Two of these uprights hold the front of a sweeper's upper frame, with a panel of electronics between them.

Heights in mm from the post's lower end:
- Lower end: stands on a steel foot plate, 48 × 108.
- Upper end: a 40 mm wide rail lies across it at 718.
- Rear face: a 40 mm wide rail butts on, centred at 618.
- Front face: a 40 mm wide arm butts on, centred at 428.
- Panel: lies on the front face, held by M5 screws at 303, 343, 648 and 688. It weighs 25 kg with its units, shared by two posts; allow three times that for knocks.
- When the hopper behind is raised, each post is pulled upward with 0.6 kN.
- All joints to the frame are permanent. Damp air; 400 a year.

The loads are small. Half the panel with its knocks is about 370 N, which bends the post with 370 × 0.718 / 4 = 66 N m at most, and the hopper's pull adds less than 1 MPa. The joints decide the section instead.

Square tube of 40 mm gives every rail and arm a face of its own width to be welded to. The face is flat over its middle 28 mm, and the weld fills the groove along each rounded edge. A 5 mm wall lets the M5 panel screws bite directly over one full diameter, so no nuts are needed inside a tube that nobody can reach. Bending then comes to about 10 MPa.

The tube is S235, sawn square to 718 mm, with four tapped holes in its front wall. Foot and rail close both ends, so a 4 mm hole near the middle lets the air out during welding. Paint on the welded frame keeps the damp off the steel.

The part in CadQuery (millimetres):

```python
"""Front post."""

import cadquery as cq

PLATE = 8
DECK_Z = 424
TUBE = 40
TUBE_WALL = 5
POST_X = 345
FOOT_Z = DECK_Z + PLATE
RAIL_Z = 1170
PANEL_SCREWS = [(side * POST_X, z) for side in (-1, 1) for z in (735, 775, 1080, 1120)]


def square_tube(length, tapped=()):
    """Frame tube along z, with a vent. tapped: (thread, z) through the -y wall."""
    bore_width = TUBE - 2 * TUBE_WALL
    bore = (
        cq.Workplane("XY")
        .rect(bore_width, bore_width)
        .extrude(length)
        .edges("|Z")
        .fillet(6 - TUBE_WALL)
    )
    tube = (
        cq.Workplane("XY")
        .rect(TUBE, TUBE)
        .extrude(length)
        .edges("|Z")
        .fillet(6)
        .cut(bore)
    )
    for diameter, z in [*tapped, (4, length / 2 + 25)]:
        tube = tube.cut(cq.Workplane("XZ").center(0, z).circle(diameter / 2).extrude(TUBE))
    return tube


POST_L = RAIL_Z - TUBE / 2 - FOOT_Z


def make_front_post():
    return square_tube(POST_L, [(5, z - FOOT_Z) for x, z in PANEL_SCREWS if x > 0])


result = make_front_post()
```
